A serving robot carries its tray on a steel column that stands on an aluminium deck. This part joins the two. The datum is the column's axis at the deck's top face.

- Column: square steel tube, 40 x 40 x 2, upright on the axis.
- Deck: 6 mm thick, with four 9 mm holes at x and y of ±40. M8 x 16 screws come up from below, since the top is crowded.
- A cable loom rises through the deck on the axis. Its bushing is 25 mm across and stands 2 mm above the deck.
- Worst load: 10 kg at the tray's front edge, 478 mm ahead of the axis, plus 3 kg of tray; together about 57 N m.
- Free area on the deck: 112 mm wide and 120 mm long.
- Indoors; 300 a year.

The joint must pass 57 N m into four screws that can only be turned from below. A flat plate with tapped holes does that without nuts on top. I make it of S235, which welds to the column, and laser-cut it 104 mm square with 10 mm corners.

Over the 80 mm pitch, the rear pair of screws pulls with 57 / 0.08 = 710 N. That force acts 20 mm from the column's face: 14 N m on a section of 104 × 8² / 6 = 1,110 mm³, or 13 MPa. Strength would allow a thinner plate, but 8 mm gives the M8 threads one full diameter of engagement. The screws reach 10 mm above the deck, so they use all of it.

The middle hole is 27 mm, which clears the loom's bushing by 1 mm all round. It stays inside the tube's 36 mm bore, away from the weld.

The model, in OpenSCAD:

```openscad
// Column foot.

$fn = 96;

BUSHING_HOLE = 25;
FOOT = 104;
FOOT_T = 8;
FOOT_PITCH = 80;
BOTH = [1, -1];

eps = 0.01;

function grid(size, centre = [0, 0]) =
    [for (sx = BOTH, sy = BOTH) [centre[0] + sx * size[0] / 2, centre[1] + sy * size[1] / 2]];

FOOT_SCREWS = grid([FOOT_PITCH, FOOT_PITCH]);

module rounded_square(size, r) {
    offset(r) square(size - 2 * r, center = true);
}

// A flat piece with groups of round holes (places, diameter).
module plate(t, holes) {
    difference() {
        linear_extrude(t) children();
        for (group = holes, spot = group[0])
            translate([spot[0], spot[1], -eps])
                cylinder(d = group[1], h = t + 2 * eps);
    }
}

plate(FOOT_T, [[FOOT_SCREWS, 8], [[[0, 0]], BUSHING_HOLE + 2]])
    rounded_square(FOOT, 10);
```
